- Turns a gearmotor's rotation into the bending of a powered thumb, both ways.
- Datum: the shoulder on which the upper thrust bearing rests; sizes along the axis in mm.
- Two thrust ball bearings F4-9M (4 x 9 x 4) lie between the shoulder and the gearmotor's face, 8.85 below. Their shaft washers face each other; the outer washers have a 4.2 bore.
- Bronze nut, thread 6-32 UNC, 9 long; its lower end runs from 0.3 to 14.1 above the datum. Nothing may stand higher than 21.8.
- Motor shaft: 2 mm hexagon, 2.7 long.
- Torque 47 mNm, 60 at most. The screw pushes 93 N, and must hold 333 N with no current.
- Greased, one million strokes, 500 a year.

Holding without current settles the thread's angle: the 6-32 lead is about 5°, against a friction angle near 10°. The nut wears on the thread for a million strokes, so the screw is 420 stainless, turned, hardened and polished, with ground journals.

A collar 6 mm across and 0.8 mm thick sits between the two bearings, so thrust either way goes into balls and not into the motor's shaft. At 333 N its root bends with 6 × 333 × 0.5 / (12.6 × 0.8²) ≈ 124 MPa. The 4 mm journals on both sides centre the shaft washers.

The thread ends 21.6 mm above the shoulder. With the nut at the top, 7 mm of full thread is still engaged.

A 2 mm hexagon socket, 2.6 mm deep, is broached in the tail. The motor shaft slides into it, so no coupling is needed.

The part in CadQuery (millimetres):

```python
"""Thumb lead screw."""

import math
import cadquery as cq

SCREW_D = 3.5
SCREW_TOP = {"finger": -2.7, "thumb": -8.6}
THRUST, THRUST_WASHER, BEARING_TOP, SCREW_COLLAR = (4, 9, 4), 1.3, -30.2, (6, 0.8)  # thrust ball bearing F4-9M
SEAT_DEPTH = {"finger": 5.4, "thumb": 8.85, "swing": 6.55}
HEX = 2
HEX_DEPTH = 2.6
TAIL_GAP = 0.6


def turned(profile):
    """Revolves (diameter, z) corners about Z."""
    return cq.Workplane("XZ").polyline([(d / 2, z) for d, z in profile]).close().revolve(360, (0, 0, 0), (0, 1, 0))


def tail_end(kind):
    return TAIL_GAP - SEAT_DEPTH[kind]


def hex_socket(screw, kind):
    """For the gearmotor's shaft, in the tail of a screw or worm."""
    end = tail_end(kind)
    depth = HEX_DEPTH + 0.4
    tip = HEX / 2 * math.tan(math.radians(31))
    drill = turned([(0, end), (HEX, end), (HEX, end + depth), (0, end + depth + tip)])
    hexagon = cq.Workplane("XY", origin=(0, 0, end)).polygon(6, 2 * HEX / math.sqrt(3)).extrude(HEX_DEPTH)
    return screw.cut(drill).cut(hexagon)


def lead_screw_profile(kind):
    """Thread, journal and collar. The thumb's screw works both ways, so it has a journal for a second ball bearing under the collar."""
    top, (bore, _, height), (collar, thick), end = SCREW_TOP[kind] - BEARING_TOP, THRUST, SCREW_COLLAR, tail_end(kind)
    tail = [(bore, -height - thick), (bore, end + 0.3), (bore - 0.6, end)] if kind == "thumb" else []
    return [(0, top), (SCREW_D - 1, top), (SCREW_D, top - 0.5), (SCREW_D, -THRUST_WASHER), (bore, -THRUST_WASHER - 0.3), (bore, -height),
            (collar, -height), (collar, -height - thick), *tail, (0, end)]


kind = "thumb"

screw = turned(lead_screw_profile(kind))
result = hex_socket(screw, kind)
```
